Job: the last gear of a micro servo, carrying the horn. Take z = 0 as the lowest plane it may use, in mm; another gear turns just below. Its driver is a pinion with 8 teeth, module 0.375, 25° flanks, shifted +0.2, 6.0 away, teeth up to z 3.65. From below, a potentiometer's 1.0 steel shaft reaches z 2.65, with a flat 0.2 deep on its last 1.8; it must follow the gear without play. The cover's ceiling is at z 4.05, with a 3.95 bore up to z 5.4. From that ceiling a 100° stop rib hangs to z 2.25, between radii 1.98 and 3.05 at its tip, 3.53 at its root. Travel is 95° each way from where the shaft's flat faces the rib's middle. Horns have a 3.9, 20-tooth spline and a 1.7 screw. Loads: 0.15 N m, and 25 N pushed down, on to the potentiometer's shaft. 300,000 a year.

At 6.0 mm centres a module of 0.375 and 8 teeth on the pinion leave 24 for the wheel, shifted in by as much as the pinion is shifted out. Stall puts 0.15 N m / 4.5 mm = 33 N on the teeth before friction, so the wheel is 3.75 mm thick and uses all the pinion's height above z = 0.

The stop rib needs room inside that thickness. A recess 290 degrees long, 190 of travel plus 100 of rib, is sunk 1.7 mm into the top. Its outer wall leans out by 15 degrees like the rib's, which keeps the rim thickest where it joins the web.

I mould it in acetal for low friction in the plain bearing. The bore's flat is 0.03 mm tight on the steel shaft, which takes out the play. The bore's floor stands on the shaft's tip, where 25 N on about 0.53 mm² inside its broken edge gives 47 MPa, below acetal's yield. Above it, 1.6 mm stays solid before the 1.4 mm pilot for the horn screw.

The part in CadQuery (millimetres):

```python
"""Output gear."""

import math
import cadquery as cq

HIGH_SEAM_Z = 15.2
TOWER_Z = 24.6
CROWN_Z = 24.95
CEILING_T = 1.0
INSIDE_R = 0.2
CEILING_Z = TOWER_Z - CEILING_T
DECK_TOP = HIGH_SEAM_Z
DECK_SINK = 0.2
TOP_PLAY = 0.1
END_CHAMFER = 0.1


class Teeth:
    def __init__(self, module, count, shift, thinned):
        self.module = module
        self.count = count
        self.shift = shift
        self.thinned = thinned

    @property
    def pitch_r(self):
        return self.module * self.count / 2

    @property
    def tip_r(self):
        return self.pitch_r + (ADDENDUM + self.shift) * self.module

    @property
    def root_r(self):
        return self.pitch_r - (ADDENDUM + ROOT_GAP - self.shift) * self.module


PRESSURE_ANGLE, BACKLASH = 25, 0.04  # the backlash comes off the wheels
ADDENDUM, ROOT_GAP, PINION_FILLET, WHEEL_FILLET = 1.0, 0.2, 0.45, 0.3  # in modules
STAGES = [(Teeth(m, small, shift, 0), Teeth(m, large, -shift, BACKLASH))
          for m, small, large, shift in ((0.2, 9, 47, 0.25), (0.25, 10, 38, 0.35), (0.3, 9, 31, 0.25), (0.375, 8, 24, 0.2))]
FIRST_FACE, SECOND_FACE, THIRD_FACE, OUTPUT_FACE = 0.8, 0.8, 1.7, 3.75
DECK_GAP, WHEEL_GAPS = 0.2, (0.35, 0.4, 0.3)  # each is 0.1 or more wider than the end float can close
FIRST_Z = DECK_TOP - DECK_SINK + DECK_GAP  # undersides of the wheels
SECOND_Z = FIRST_Z + FIRST_FACE + WHEEL_GAPS[0]
THIRD_Z = SECOND_Z + SECOND_FACE + WHEEL_GAPS[1]
OUTPUT_Z = THIRD_Z + THIRD_FACE + WHEEL_GAPS[2]
GATES, GATE_R, GATE_WELL_D, GATE_WELL_DEPTH = 3, 2.2, 1.2, 0.2  # wells in each wheel's underside sink the gates' scars
SPLINE_D, SPLINE_TIP_Z, SPLINE_TIP_R = 3.9, 27.8, 1.0
SPLINE_TEETH, SPLINE_DEPTH = 20, 0.15
HORN_PILOT_D, HORN_PILOT_DEPTH = 1.4, 4.0  # for a 1.7 mm horn screw
SHOULDER_D, RECESS_R, RECESS_DEPTH = 7.8, 3.1, 1.7
TRAVEL = 95  # degrees each way
STOP_ANGLE = 100
STOP_LEAN = 15  # rib and recess widen upward, so that the rib and the wheel's rim are each thickest at their root
KEY_PRESS = 0.03  # the bore's flat is this tight on the potentiometer's, so that the feedback has no play
POT_SHAFT_D = 1.0
POT_FLAT = 0.2
POT_FLAT_L = 1.8
POT_TIP_Z = 22.2


def level(z):
    return cq.Workplane("XY", origin=(0, 0, z))


def at_height(z):
    def test(shape):
        box = shape.BoundingBox()
        return abs(box.zmin - z) + abs(box.zmax - z) < 1e-3
    return test


def sector(z, inner_r, outer_r, height, angle):
    """A part of a ring, centred on +x, whose outer wall leans out as it rises."""
    top_r = outer_r + height * math.tan(math.radians(STOP_LEAN))
    return (
        cq.Workplane("XZ")
        .polyline([(inner_r, 0), (outer_r, 0), (top_r, height), (inner_r, height)])
        .close()
        .revolve(angle, (0, 0), (0, 1))
        .rotate((0, 0, 0), (0, 0, 1), -angle / 2)
        .translate((0, 0, z))
    )


def gear_outline(z, teeth):
    """Involute teeth with rounded roots. A pinion has a tooth on +x, a wheel a gap on -x."""
    m, count, shift, thinned = teeth.module, teeth.count, teeth.shift, teeth.thinned
    alpha = math.radians(PRESSURE_ANGLE)
    base_r, tip_r, root_r = teeth.pitch_r * math.cos(alpha), teeth.tip_r, teeth.root_r
    foot_r = root_r + (PINION_FILLET if shift > 0 else WHEEL_FILLET) * m
    thickness = m * (math.pi / 2 + 2 * shift * math.tan(alpha)) - thinned

    def half_angle(r):
        roll = math.acos(min(base_r / r, 1))
        return thickness / (2 * teeth.pitch_r) + math.tan(alpha) - alpha - math.tan(roll) + roll

    def polar(r, angle):
        return r * math.cos(angle), r * math.sin(angle)

    pitch = 2 * math.pi / count
    first = 0 if shift > 0 else math.pi + pitch / 2
    radii = [foot_r + (tip_r - foot_r) * k / 6 for k in range(7)]
    outline = level(z).moveTo(*polar(foot_r, first - half_angle(foot_r)))
    for k in range(count):
        middle = first + k * pitch
        rising = [polar(r, middle - half_angle(r)) for r in radii]
        falling = [polar(r, middle + half_angle(r)) for r in reversed(radii)]
        outline = (
            outline.spline(rising[1:], includeCurrent=True)
            .threePointArc(polar(tip_r, middle), falling[0])
            .spline(falling[1:], includeCurrent=True)
            .threePointArc(polar(root_r, middle + pitch / 2), polar(foot_r, middle + pitch - half_angle(foot_r)))
        )
    return outline.close()


def keyed_outline(z, d, flat):
    """The flatted end of a shaft, or the bore that takes it."""
    x = d / 2 - flat
    y = math.sqrt((d / 2) ** 2 - x ** 2)
    return level(z).moveTo(x, -y).lineTo(x, y).threePointArc((-d / 2, 0), (x, -y)).close()


def gate_wells():
    well = cq.Solid.makeCone(GATE_WELL_D / 2, GATE_WELL_D / 2 - GATE_WELL_DEPTH, GATE_WELL_DEPTH)
    return level(0).polarArray(GATE_R, 0, 360, GATES).eachpoint(well)


shoulder_z, spline_z, tip_z = CEILING_Z - TOP_PLAY - OUTPUT_Z, CROWN_Z - OUTPUT_Z, SPLINE_TIP_Z - OUTPUT_Z
floor_z, seat_z = OUTPUT_FACE - RECESS_DEPTH, POT_TIP_Z - OUTPUT_Z
key_z, sweep = seat_z - POT_FLAT_L + TOP_PLAY, 2 * TRAVEL + STOP_ANGLE

# wheel and thrust shoulder, with the recess in which the stop rib runs
gear = (
    gear_outline(0, STAGES[3][1]).extrude(OUTPUT_FACE)
    .union(level(0).circle(SHOULDER_D / 2).extrude(shoulder_z))
    .cut(sector(floor_z, SPLINE_D / 4, RECESS_R, shoulder_z - floor_z, sweep))
)

# shaft with its spline and the pilot of the horn screw
gear = gear.union(level(0).circle(SPLINE_D / 2).extrude(tip_z))
gear = gear.edges().filter(at_height(floor_z)).fillet(INSIDE_R)
gear = gear.edges().filter(at_height(tip_z)).fillet(SPLINE_TIP_R)
grooves = (
    cq.Sketch()
    .parray(SPLINE_D / 2 - SPLINE_DEPTH, 0, 360, SPLINE_TEETH)
    .polygon([(0, 0), (1.5 * SPLINE_DEPTH, -1.8 * SPLINE_DEPTH), (1.5 * SPLINE_DEPTH, 1.8 * SPLINE_DEPTH), (0, 0)])
)
gear = gear.cut(level(spline_z).placeSketch(grooves).extrude(tip_z - spline_z))
gear = gear.cut(level(tip_z).circle(HORN_PILOT_D / 2).extrude(-HORN_PILOT_DEPTH))

# keyed bore, tight on the flat of the potentiometer's shaft; its floor stands on that shaft's tip
bore_r = POT_SHAFT_D / 2
gear = gear.cut(keyed_outline(0, POT_SHAFT_D, POT_FLAT + KEY_PRESS).extrude(seat_z))
round_bore = (
    cq.Workplane("XZ")
    .polyline([(0, 0), (bore_r + END_CHAMFER, 0), (bore_r, END_CHAMFER), (bore_r, key_z), (0, key_z + bore_r)])
    .close()
    .revolve(360, (0, 0), (0, 1))
)
gear = gear.cut(round_bore).cut(gate_wells())

result = gear
```
